- Needed: 20 a year, for a grinder whose table is swivelled by a worm shaft. The setter turns the shaft through this part and reads the angle on it.
- Datum: the part's inner face, 0.5 mm clear of a 28 mm bush flange. Distances count outward along the shaft.
- Shaft: 16 mm diameter, ends at 22 mm, with a 5 mm cross hole at 16 mm.
- Key: 12 mm hexagon, put in from the outer end; it needs at least 10 mm of grip.
- Reading: one turn swivels the table by 1.5°. It must read to 2′ against a fixed radial line, which starts 18 mm from the axis on the table's end face.
- Room: a sliding table passes 21 mm above the axis.
- Torque: 6 N m, both ways.
- Surroundings: oil and grinding dust.

Reading to 2′ takes 1.5° x 60 / 2 = 45 lines. On a 36 mm rim they stand 2.5 mm apart, which is easy to read. That rim also meets the start of the index line and passes 3 mm under the sliding table. Each fifth line is longer, and all are engraved 0.3 mm deep so that they survive wiping.

Only the 10 mm beside the table needs the full diameter. The rest is a 26 mm hub, which makes the part 36 mm long. Its broached hexagon is 13 mm deep and opens into the shaft's bore 1 mm short of the shaft, so key and shaft share one axis.

A 5 x 24 mm pin through hub and shaft carries the torque and sits 1 mm below the surface at each side. Each shear plane takes 6 / 0.016 = 375 N, or 19 MPa.

C45 bar is turned and bored, then engraved on a mill.

CAD program (FreeCAD, mm):

```python
"""Swivel dial. The inner face lies at z = 0, and outward along the shaft is -z."""

import math
import FreeCAD as App
import Part
from FreeCAD import Vector

HEX_KEY = (12, 8)  # flats of the setter's key, and the usual depth of a socket for it; this one is deeper
TICK = (0.5, 0.3)
DIAL_TICK = (1, 3.5)  # cutter and length
BUSH_BORE = 16
SWIVEL_TEETH = 240  # 1.5 degrees a turn
SWIVEL_WORM_HUB = (26, 64)
SWIVEL_DIAL_D = 36
SWIVEL_DIAL_L = 36
SWIVEL_DIAL_SEAT = 22
CROSS_PIN_D = 5


def polar(r, angle):
    return r * math.cos(math.radians(angle)), r * math.sin(math.radians(angle))


def hexagon(flats):
    return [polar(flats / math.sqrt(3), 60 * k) for k in range(6)]


def key_socket(end, size=HEX_KEY):
    """A hexagon socket in the end of a shaft along z, with room for the broach's chips."""
    flats, deep = size
    chips = Part.makeCylinder((flats + 0.2) / 2, deep + 4, Vector(0, 0, end))
    corners = [Vector(x, y, end) for x, y in hexagon(flats)]
    socket = Part.Face(Part.makePolygon(corners + corners[:1])).extrude(Vector(0, 0, deep))
    return [chips, socket]


def dial_ticks(d, count):
    """The graduations at the edge of a dial, as x, y and length; each fifth one is longer."""
    return [(*polar((d + DIAL_TICK[0]) / 2 - TICK[1], k * 360 / count), DIAL_TICK[1] * (0.6 if k % 5 else 1)) for k in range(count)]


SWIVEL_TICKS = 30 * 360 // SWIVEL_TEETH  # two minutes of arc each

hub_r = SWIVEL_WORM_HUB[0] / 2
dial_r = SWIVEL_DIAL_D / 2
lead = 0.5
profile = [
    Vector(0, 0, -SWIVEL_DIAL_L),
    Vector(hub_r - lead, 0, -SWIVEL_DIAL_L),
    Vector(hub_r, 0, -SWIVEL_DIAL_L + lead),
    Vector(hub_r, 0, -10),
    Vector(dial_r, 0, -10),
    Vector(dial_r, 0, -lead),
    Vector(dial_r - lead, 0, 0),
    Vector(0, 0, 0),
]
section = Part.Face(Part.makePolygon(profile + profile[:1]))
dial = section.revolve(Vector(0, 0, 0), Vector(0, 0, 1), 360)

dial = dial.cut(Part.makeCylinder(BUSH_BORE / 2, SWIVEL_DIAL_SEAT + 1, Vector(0, 0, -SWIVEL_DIAL_SEAT - 1)))
for cutter in key_socket(-SWIVEL_DIAL_L, size=(HEX_KEY[0], SWIVEL_DIAL_L - SWIVEL_DIAL_SEAT)):
    dial = dial.cut(cutter)
dial = dial.cut(Part.makeCylinder(CROSS_PIN_D / 2, 2 * SWIVEL_DIAL_D, Vector(0, SWIVEL_DIAL_D, -16), Vector(0, -1, 0)))
dial = dial.cut([
    Part.makeCylinder(DIAL_TICK[0] / 2, length, Vector(x, y, -length))
    for x, y, length in dial_ticks(SWIVEL_DIAL_D, SWIVEL_TICKS)
])

result = dial.removeSplitter()
Part.show(result)
```
